An ash drawer hangs under the stove between two runners. Its front, bottom and back are one folded pan. You are designing the right side, which closes the pan and carries it on the runner. We need 2,000 a year.

Datum: the runner's upper face, front end and inner edge. The runner is 346 long and flat for 19 outward from that edge, with 48 free above it. A notch 12 deep and 20 long is cut in the inner edge, centred 67 from each end. The pan's inside runs through these points (back, up): (2, 2), (65, -92), (303, -113), (303, -4). It has seam flanges 20 wide, whose inner faces are 3.2 inboard of the runner's edge.

The drawer holds up to 6 kg of ash, perhaps with embers. It must stop when pushed home. It is pulled right out by hand, and has to find its runners again without fuss.

The load on each side is about 30 N of ash, so thin sheet will do: DC01, 1.21 thick, laser cut and folded. The plate follows the pan's inside 1.8 mm short of it, clear of the bends, and laps the seam flanges for spot welding.

Along the top a flange folds outward and lies 19 on the runner. The notch takes 12 of that, so 7 still bears as the drawer slides past it.

At the front the flange carries on to the runner's end, where a tab turns down 10 and stops the drawer. It needs no separate stop.

At the back the flange runs on as a ski: 14 flat, then 18 rising at 25 degrees. Its tip is about 7.6 up, so it rides onto the runner when the drawer is offered up a little low.

CAD program (OpenSCAD, mm):

```openscad
/*
Right drawer side. Its outer face is x = 0, 3.2 inboard of the runner's inner edge; y = 0 is 31 in front of the runner's front end, and z = 0 is its upper face.
The flange hangs on the runner, and the tab stops at the runner's end.
*/

$fn = 96;
eps = 0.01;

SKIN = 1.21;
LEG_MID_Y = 204;
RUNNER_L = 346;
DRAWER_W = 374;
DRAWER_HANG_X = 208;
DRAWER_STOP = 10;
DRAWER = [[9, -11], [9, 2], [33, 2], [96, -92], [334, -113], [334, -4]];
// each flange ends in a ski that finds its runner
TAIL_FLAT = 14;
TAIL_L = 18;
TAIL_RISE = 25;

// A polyline moved to its left.
function beside(points, distance) =
    let (
        last = len(points) - 2,
        lefts = [for (i = [0:last]) let (d = points[i + 1] - points[i]) [-d.y, d.x] / norm(d)]
    )
    [for (i = [0:last + 1])
        let (m = lefts[max(i - 1, 0)], n = lefts[min(i, last)])
        points[i] + (m + n) * (distance / (1 + m * n))];

function arc(centre, r, from, to) =
    let (steps = ceil($fn * abs(to - from) / 360))
    [for (i = [0:steps])
        let (a = from + (to - from) * i / steps)
        centre + r * [cos(a), sin(a)]];

// A square flange on the edge of a sheet's inner face, which runs along y; it stands `height` over the outer face, along x.
module flange(length, t, height) {
    linear_extrude(length)
        polygon(concat(
            [[-t, -eps]],
            arc([t, 0], 2 * t, 180, 90),
            [[height - t, 2 * t], [height - t, t]],
            arc([t, 0], t, 90, 180),
            [[0, -eps]]
        ));
}

inner = beside([for (i = [2:5]) DRAWER[i]], 1.5 * SKIN);
nose = inner[0];
heel = inner[1];
toe = inner[2];
back = inner[3];
front = LEG_MID_Y - RUNNER_L / 2;
reach = DRAWER_HANG_X - DRAWER_W / 2 + SKIN;
start = nose + (heel - nose) * ((nose.y + SKIN) / (nose.y - heel.y));

tab_w = DRAWER_STOP + 4;

module side() {
    translate([-SKIN, 0, 0])
        rotate([90, 0, 90])
            linear_extrude(SKIN)
                polygon([start, heel, toe, [back.x, -SKIN]]);
}

module hanger() {
    translate([0, back.x, -SKIN])
        rotate([90, 0, 0])
            flange(back.x - start.x, SKIN, reach + SKIN);
}

module tab() {
    translate([reach - tab_w, front, 0])
        cube([tab_w, start.x - front + DRAWER_STOP, SKIN]);
}

module stop() {
    translate([reach, front, 0])
        rotate([0, 90, 180])
            flange(tab_w, SKIN, DRAWER_STOP);
}

module tail() {
    ski = [
        [-eps, 0],
        [TAIL_FLAT, 0],
        [TAIL_FLAT + TAIL_L * cos(TAIL_RISE), TAIL_L * sin(TAIL_RISE)]
    ];
    upper = beside(ski, SKIN / 2);
    lower = beside(ski, -SKIN / 2);
    bend = [TAIL_FLAT - 1.5 * SKIN * tan(TAIL_RISE / 2), 1.5 * SKIN];

    translate([3 * SKIN, back.x, SKIN / 2])
        rotate([90, 0, 90])
            linear_extrude(reach - 3 * SKIN)
                polygon(concat(
                    [lower[0]],
                    arc(bend, 2 * SKIN, -90, TAIL_RISE - 90),
                    [lower[2], upper[2]],
                    arc(bend, SKIN, TAIL_RISE - 90, -90),
                    [upper[0]]
                ));
}

union() {
    side();
    hanger();
    tab();
    stop();
    tail();
}
```
